A delivery robot rests on two rocking beams, which share load between a drive wheel and a front castor. Design the beam; one pattern serves both sides. Datum: pivot axis at mid-width, y rearward, z up.

- Pivot: 16 mm pin in two bushes, 18 mm outside, with 1 mm flanges. Fork cheeks 36.6 mm apart, fork floor at z −20. Swing ±6.8°.
- Wheel axle: 16 mm, at y 72, z −30, held by a cap from below; four M6 at x ±9, y 72 ±16.
- Castor plate: against z −26, y −62 to −24; four M6 at x ±9, y −54 and −32.
- Rubber buffers, 25 mm, M6 × 18 studs up: seats at y −93, z −4 and y 120, z −1.
- Strut: 11.85 mm stem at y 152; spring bears at z 18, clip at z 40.
- Wheel brake: 18 mm outboard of mid-width.

Worst tyre load at the floor (z −130): 440 N up with 180 N along, 66 mm outboard of mid-width. Indoor use. 2,000 a year.

Everything this beam meets lies in one vertical plane, so it can be a single profile of constant width, milled from 6061-T6. Bores, seats and threads need machining whatever the blank.

The width is 34 mm: with two 1 mm flanges it leaves 0.3 mm of play at each cheek, and it clears the brake by 1 mm. Being symmetrical, it fits either side.

At the pivot the beam is 32 mm deep round an 18 mm bore. The worst moment is 440 × 72 + 180 × 130 = 55 N m. On a section modulus of 4,770 mm³ that gives 12 MPa. The tyre's offset also twists the solid beam with 440 × 66 = 29 N m, about 4 MPa. Both are far below yield, so the seats set the shape rather than strength.

The underside at the pivot is at z −16, 4 mm over the fork's floor, which leaves room to swing. The belly drops to z −29.5 to take the upper half of the axle. The tail rises to give the strut a 12 mm guide, 22 mm long. All threads open downward, so one setting cuts them.

CAD program (FreeCAD, mm):

```python
"""Swing arm. A rocker: it shares its load between the drive wheel behind the pivot and the castor ahead of it.
The constants place things from the floor under the wheel axle; the beam itself is drawn from its pivot."""

import math
import FreeCAD as App
import Part
from FreeCAD import Vector

CHASSIS_Z = 94
CHASSIS_T = 10
CHASSIS_TOP = CHASSIS_Z + CHASSIS_T


def both(*points):
    """Each point on the left, then on the right."""
    return [(side * x, *rest) for x, *rest in points for side in (-1, 1)]


WHEEL_D = 200
AXLE_Z = WHEEL_D / 2
AXLE_D = 16
ARM_W = 34
ARM_TOP = 146
PIVOT_Y, PIVOT_Z, PIVOT_D = -72, 130, 16  # high, so that slowing presses the front castors down and leaves the body level
BUFFER_D = 25
BUFFER_STUD = 18
BUFFER_SEATS = [(-165, 126), (48, 129)]  # y, z: the wheel stays on the floor with its castor 20 higher or lower
STRUT_Y = 80
STRUT_GAP = 1
STRUT_D = 12
STRUT_GUIDE = 22
STRUT_FOOT_H = 4
SPRING_L = 39
SPRING_Z = CHASSIS_TOP + STRUT_GAP + STRUT_FOOT_H
TAIL_TOP = SPRING_Z + SPRING_L + STRUT_GUIDE
CLAMP_SCREWS = [(x, y) for x in (-9, 9) for y in (-16, 16)]
NOSE_Y, NOSE_SCREWS = (-134, -96), both((9, -126), (9, -104))  # where the castor plate lies under the arm
UP = Vector(0, 0, 1)
RIGHT = Vector(1, 0, 0)


def tan(degrees):
    return math.tan(math.radians(degrees))


def outline(corners):
    """A face on the arm's left side, from corners (y, z) or (y, z, radius)."""
    points = [Vector(-ARM_W / 2, c[0], c[1]) for c in corners]
    bends = []
    for i, corner in enumerate(corners):
        p = points[i]
        if len(corner) == 2:
            bends.append((p, None, p))
            continue
        radius = corner[2]
        back = (points[i - 1] - p).normalize()
        ahead = (points[(i + 1) % len(points)] - p).normalize()
        half = back.getAngle(ahead) / 2
        reach = radius / math.tan(half)
        middle = p + (back + ahead).normalize() * (radius / math.sin(half) - radius)
        bends.append((p + back * reach, middle, p + ahead * reach))
    edges = []
    last = bends[-1][2]
    for start, middle, end in bends:
        edges.append(Part.LineSegment(last, start).toShape())
        if middle is not None:
            edges.append(Part.Arc(start, middle, end).toShape())
        last = end
    return Part.Face(Part.Wire(edges))


def around(centres, pattern):
    return [(x + u, y + v) for x, y in centres for u, v in pattern]


TAP_DRILL = {3: 2.5, 4: 3.3, 5: 4.2, 6: 5, 8: 6.8, 10: 8.5}
TAP_DEPTH, TAP_RUNOUT = {4: 10, 6: 16, 8: 20}, 4


def tapped(at, d, depth=None):
    """A tapped hole, with the point of its drill. All are blind but the front buffer's, which comes out on top."""
    depth = depth or TAP_DEPTH[d]
    core, deep = TAP_DRILL[d] / 2, depth + TAP_RUNOUT
    thread = Part.makeCylinder(d / 2, depth, at, UP)
    runout = Part.makeCylinder(core, TAP_RUNOUT, at + UP * depth, UP)
    point = Part.makeCone(core, 0, core / tan(59), at + UP * deep, UP)
    return thread.multiFuse([runout, point])


ARM_BOSS_R, BUSH_OD = 16, PIVOT_D + 2
ARM_BELLY = AXLE_Z + 0.5 - PIVOT_Z
ARM_BUFFERS = around([(-PIVOT_Y, -PIVOT_Z)], BUFFER_SEATS)
ARM_SCREWS = {ARM_BELLY: around([(0, -PIVOT_Y)], CLAMP_SCREWS), CHASSIS_TOP - PIVOT_Z: around([(0, -PIVOT_Y)], NOSE_SCREWS)}
ARM_STRUT, BUFFER_THREAD = (STRUT_Y - PIVOT_Y, SPRING_Z + SPRING_L - PIVOT_Z), BUFFER_STUD + 2


def arm_profile():
    """Seen along the pivot, which is the origin: a beam arched over the bracket's floor, with a raised tail for the strut."""
    axle, r, (strut, seat) = -PIVOT_Y, ARM_BOSS_R, ARM_STRUT
    (nose, front), (step, rear) = ((y + side * (BUFFER_D + 1) / 2, z) for (y, z), side in zip(ARM_BUFFERS, (-1, 1)))
    top, plate, tail, (toe, heel) = ARM_TOP - PIVOT_Z, CHASSIS_TOP - PIVOT_Z, TAIL_TOP - PIVOT_Z, (y - PIVOT_Y for y in NOSE_Y)
    return outline([(nose, top, 4), (nose, front), (nose + 32, front, 7), (toe, plate, 2), (heel, plate, 2), (heel + 4, -r, 7), (axle - 46, -r, 10), (axle - 26, ARM_BELLY, 2),
                    (axle + 26, ARM_BELLY, 2), (step - 33, rear, 7), (step, rear), (step, seat, 7), (strut + 13, seat, 2), (strut + 13, tail, 4), (step - 14, tail, 4), (step - 38, top, 10)])


part = arm_profile().extrude(RIGHT * ARM_W)
part = part.cut(Part.makeCylinder(AXLE_D / 2, ARM_W, Vector(-ARM_W / 2, -PIVOT_Y, AXLE_Z - PIVOT_Z), RIGHT))
part = part.cut(Part.makeCylinder(BUSH_OD / 2, ARM_W, Vector(-ARM_W / 2, 0, 0), RIGHT))
part = part.makeChamfer(0.5, [e for e in part.Edges if isinstance(e.Curve, Part.Circle) and e.isClosed()])

for z, points in ARM_SCREWS.items():
    for x, y in points:
        part = part.cut(tapped(Vector(x, y, z), 6))
for y, z in ARM_BUFFERS:
    part = part.cut(tapped(Vector(0, y, z), 6, BUFFER_THREAD))
part = part.cut(Part.makeCylinder(STRUT_D / 2, STRUT_GUIDE, Vector(0, *ARM_STRUT), UP))
part = part.cut(Part.makeCone((STRUT_D + 1) / 2, STRUT_D / 2, 0.5, Vector(0, *ARM_STRUT), UP))

result = part.removeSplitter()
Part.show(result)
```
